At the back of a mobile robot, one removable part carries a battery isolator, a key switch, a brake-release selector and a charging socket. It closes an opening of 166 × 50 mm in a steel wall, through which a hand also reaches the fuses. Four M4 threads surround the opening, 92 mm to each side of its centre and 26 mm above and below. The three switches clamp in 22.3 mm holes in sheet of 1 to 6 mm; behind, the isolator is 44 mm square and the others are 30 mm wide and 38 mm high. The socket needs a 16.2 mm hole and a 19 mm nut. Someone may lean on it with 100 N. It is used indoors, and 250 are made a year.

A flat sheet is all that four panel-mounted devices need. I use 3 mm S235, laser-cut and powder coated. With 100 N at the middle of the 184 mm between screws, the section left beside a switch hole sees 4,600 N mm / 71.6 mm³ = 64 MPa, and the panel gives about 0.4 mm.

It measures 198 × 70 mm, so it overlaps the opening by 16 mm at the ends and 10 mm above and below. The corner screws have 4.5 mm holes.

All four devices sit on the centre line, because the isolator's 44 mm body only just passes the 50 mm opening. Seen from outside, the isolator is 58 mm right of centre, the key 6 mm right, the release 26 mm left and the socket 68 mm left. The two switch bodies keep 2 mm apart. The charger's plug is 126 mm from the isolator, so its lead doesn't hang over the handle.

The part in CadQuery (millimetres):

```python
"""Service panel."""

import cadquery as cq

SHEET = 3
BUTTON_HOLE, SOCKET_HOLE = 22.3, 16.2
SERVICE_PANEL = (198, 70)
SERVICE_SCREWS = [(x, y) for x in (-92, 92) for y in (-26, 26)]
ISOLATOR_X, KEY_X, RELEASE_X, SOCKET_X = 58, 6, -26, -68  # from the panel's centre, positive to the right seen from outside
CLEAR = {3: 3.4, 4: 4.5, 5: 5.5, 6: 6.6, 8: 9}  # ISO 273, medium


def make_service_panel():
    return (
        cq.Workplane("XY")
        .rect(*SERVICE_PANEL)
        .extrude(SHEET)
        .edges("|Z")
        .fillet(4)
        .faces(">Z")
        .workplane(origin=(0, 0, SHEET))
        .pushPoints([(x, 0) for x in (ISOLATOR_X, KEY_X, RELEASE_X)])
        .hole(BUTTON_HOLE)
        .pushPoints([(SOCKET_X, 0)])
        .hole(SOCKET_HOLE)
        .pushPoints(SERVICE_SCREWS)
        .hole(CLEAR[4])
    )


result = make_service_panel()
```
